Rain can blow in through open air slots at the end of a robot's body, and the electronics behind them need a shield that still lets cooling air out. Take y along the robot and heights from the ground. The slotted face's inside is at y = −388, and its slots span heights of 74 to 150 mm. The floor's top is at 52 mm, with two M5 studs at x = ±60, y = −343. The electronics plate starts at y = −332, at a height of 62 mm, and is 186 mm wide. Gearboxes on both sides leave 202 mm between them. Frame bars 5 mm high cross the floor up to y = −362 and again from y = −260. It must lift out for repairs. Yearly need: 100.

The shield has to stop drops flying straight in and leave the air a way round. A wall 29 mm behind the slotted face does both. It rises to 155 mm, 5 mm above the slots, and air passes over it and along its sides.

It is 2 mm 5052, laser cut, bent and powder coated black. Two cheeks run back 95 mm beside the electronics, against spray from the sides. At 198 mm overall it clears each gearbox by 2 mm. The cheeks start 6 mm above the floor, clear of the foot's bend.

A 25 mm foot drops over the studs through 6.5 mm holes and ends 2 mm short of the electronics plate. Two nuts free the whole guard.

CAD program (FreeCAD, mm):

```python
"""Splash guard."""

import FreeCAD as App
import Part
from FreeCAD import Vector

SIDES = (-1, 1)  # left, right
HULL_T = 2
FLOOR_Z = 50
FLOOR_TOP = FLOOR_Z + HULL_T
COVER_T = 2
COVER_BEND = 2
COVER_R = COVER_T + COVER_BEND
CORNER_GAP = 1
GUARD_X, GUARD_Y, GUARD_BACK, GUARD_TOP, GUARD_FOOT = 99, -359, -264, 155, 25  # between the slots and the electrics
GUARD_STUDS = [(s * 60, -343) for s in SIDES]
STUD_HOLE = 6.5


def folded(normal, radius, thickness, *corners):
    """Section of a sheet bent to the left: corners on its outer face, the metal on their left; radius is the inner one."""
    points = [Vector(*c) for c in corners]
    ways = [(b - a).normalize() for a, b in zip(points, points[1:])]
    lefts = [normal.cross(w) for w in ways]
    outer = radius + thickness
    sides, starts, ends = [], [], []
    for r in (outer, radius):
        start = points[0] + lefts[0] * (outer - r)
        end = points[-1] + lefts[-1] * (outer - r)
        starts.append(start)
        ends.append(end)
        side = []
        for p, a, b in zip(points[1:], lefts, lefts[1:]):
            centre = p + (a + b) * (outer / (1 + a.dot(b)))
            first, last = centre - a * r, centre - b * r
            middle = centre - (a + b).normalize() * r
            side.append(Part.LineSegment(start, first).toShape())
            side.append(Part.Arc(first, middle, last).toShape())
            start = last
        side.append(Part.LineSegment(start, end).toShape())
        sides.append(side)
    edges = sides[0] + [Part.LineSegment(*ends).toShape()] + sides[1][::-1] + [Part.LineSegment(*starts).toShape()]
    return Part.Face(Part.Wire(edges))


bottom = FLOOR_TOP + COVER_R + 2 * CORNER_GAP
x = GUARD_X - COVER_R
foot = folded(Vector(1, 0, 0), COVER_BEND, COVER_T,
              (-x, GUARD_Y, GUARD_TOP), (-x, GUARD_Y, FLOOR_TOP), (-x, GUARD_Y + GUARD_FOOT, FLOOR_TOP)
              ).extrude(Vector(2 * x, 0, 0))
wings = folded(Vector(0, 0, 1), COVER_BEND, COVER_T,
               (-GUARD_X, GUARD_BACK, bottom), (-GUARD_X, GUARD_Y, bottom),
               (GUARD_X, GUARD_Y, bottom), (GUARD_X, GUARD_BACK, bottom)
               ).extrude(Vector(0, 0, GUARD_TOP - bottom))
guard = foot.fuse(wings).removeSplitter()

# back corners of the wings
corners = [e for e in guard.Edges if e.BoundBox.YMin > GUARD_BACK - 0.1 and e.BoundBox.XLength > COVER_T / 2]
guard = guard.makeFillet(5, corners)

for x, y in GUARD_STUDS:
    guard = guard.cut(Part.makeCylinder(STUD_HOLE / 2, COVER_T, Vector(x, y, FLOOR_TOP)))

result = guard
Part.show(result)
```
